- Conductor from the plus battery socket of a control box to its circuit breaker; 3,000 a year.
- Datum: the socket's M6 bolt, at the top face of its lug. x is to the right, y to the back, z up.
- The lug is 14 wide and ends at y = 8. The socket's round body, which stands higher than the lug's top, ends at y = -13.
- The breaker's terminal opens to the left at x = 45, centred on y = 15, z = 37. Its mouth is 14 × 14, it is 18 deep, and its clamp screw sits 11 inside.
- The breaker is fixed and its terminal tightened first. The panel then brings the socket in from the front.
- Current: 100 A continuous, 120 A for two minutes. Up to 934 V, and live even with the breaker off.
- Dry room, 10 to 35 °C.

Lug and terminal are only 45 mm apart sideways and 37 mm in height, which leaves a power cable and its lug little room to bend. A copper bar fits. It is laser cut, as 3,000 a year would not repay a die.

The sideways arm is cut in the flat blank, so a single fold turns the bar from the lug up to the terminal. At 20 × 3.04 mm it carries 100 / 61 = 1.6 A/mm². Its end narrows to 13.5 mm to enter the 14 mm mouth, where it carries 2.4 A/mm². This tongue reaches 18 mm in, past the clamp screw at 11 and up to the terminal's bottom.

The lug's hole is a slot 8.4 mm wide and 9.4 mm long, which leaves the M6 bolt 1.2 mm each way sideways and 1.7 mm each way from front to back. The bar is already clamped when the panel arrives, so the slot has to take up where the socket ends. Sideways the terminal's bottom sets the bar: pushed fully in, it has its slot at x = 0, where a tongue 2 mm shorter would let it slip too far and miss the bolt. The breaker can still sit 0.8 mm to either side on its rail. A slot 6.4 mm wide would take up only 0.2 mm of that, and the panel's shift 0.5 mm. The bolt's 14 mm washer covers the slot even at the end of its travel, by 7 - 4.7 - 1.7 = 0.6 mm. Beside the slot 11.6 × 3.04 = 35 mm² of copper remain, where even the whole current would make only 2.8 A/mm². While the terminal is tightened, the bar is held fully in, and a gauge fixed in the panel's place must carry its foot at z = 0. The tongue has 0.5 mm of play in the mouth's height over its 18 mm, so an unsupported bar tilts and its foot hangs 0.25 + 45 × 0.5 / 18 = 1.5 mm low, in the way of the lug. The panel's screws, whose holes let it shift 0.5 mm each way, stay loose until the M6 bolt is in.

The copper is bare at its joints. Elsewhere it is insulated, because opening the breaker does not make this bar dead.

The model, in OpenSCAD:

```openscad
// Breaker bar. Copper bar from the B+ lug, on which its origin lies, up and across into the breaker's middle terminal.

$fn = 96;
eps = 0.01;

LUG_HOLE = 8.4;  // width of the slot, which leaves the M6 bolt 1.2 each way along x
LUG_PLAY = 1;  // what the slot is longer than wide, along y
PLUS_X = -106;
LUG_Y = 27;
LUG_T = 10;
BREAKER_X = -16;
BREAKER_Z = 89;
BREAKER_L = 90;
BREAKER_TERMINAL_Y = 42;
BATTERY_Z = 47;
BAR_W = 20;
BAR_T = 3.04;
BATTERY_LUG_Z = BATTERY_Z + LUG_T / 2;
BAR_TONGUE = 13.5;  // the breaker bar's end, in its terminal
BAR_TONGUE_L = 18;  // ends at the terminal's bottom, which sets the bar along x

half = BAR_W / 2;
back = BREAKER_TERMINAL_Y + BAR_T / 2 - LUG_Y;
rise = BREAKER_Z - BATTERY_LUG_Z;
mouth = BREAKER_X - BREAKER_L / 2 - PLUS_X;
edge_r = 1.5;
foot_r = 3;

function arc(c, r, from, to, n = 24) =
    [for (i = [0 : n]) let (a = from + (to - from) * i / n) c + r * [cos(a), sin(a)]];

// The section of the bent sheet, with the inside radius t.
module folded(t) {
    c = [back - 2 * t, 2 * t];
    polygon(concat(
        [[-half, 0]],
        arc(c, 2 * t, -90, 0),
        [[back, rise], [back - t, rise]],
        arc(c, t, 0, -90),
        [[-half, t]]
    ));
}

// The upright part, seen from the front, with all its corners rounded.
module upright() {
    offset(r = edge_r) offset(r = -2 * edge_r) offset(delta = edge_r) {
        translate([-half, rise / 2]) square([BAR_W, rise / 2]);
        translate([-half, rise - half]) square([mouth - 3 + half, BAR_W]);
        translate([0, rise - BAR_TONGUE / 2]) square([mouth + BAR_TONGUE_L, BAR_TONGUE]);
    }
}

// What rounding takes off the foot's corner at +x.
module foot_corner() {
    translate([half - foot_r, foot_r - half, -eps])
        linear_extrude(BAR_T + 2 * eps)
            difference() {
                translate([0, -foot_r - eps]) square([foot_r + eps, foot_r + eps]);
                circle(foot_r);
            }
}

// Slot along y for an M6 bolt, in a bar that lies on z.
module lug_slot(y, z, t) {
    hull()
        for (dy = [-LUG_PLAY / 2, LUG_PLAY / 2])
            translate([0, y + dy, z - eps]) cylinder(d = LUG_HOLE, h = t + 2 * eps);
}

difference() {
    union() {
        rotate([90, 0, 90]) linear_extrude(BAR_W, center = true) folded(BAR_T);
        translate([0, back, 0]) rotate([90, 0, 0]) linear_extrude(BAR_T) upright();
    }
    foot_corner();
    mirror([1, 0, 0]) foot_corner();
    lug_slot(0, 0, BAR_T);
}
```
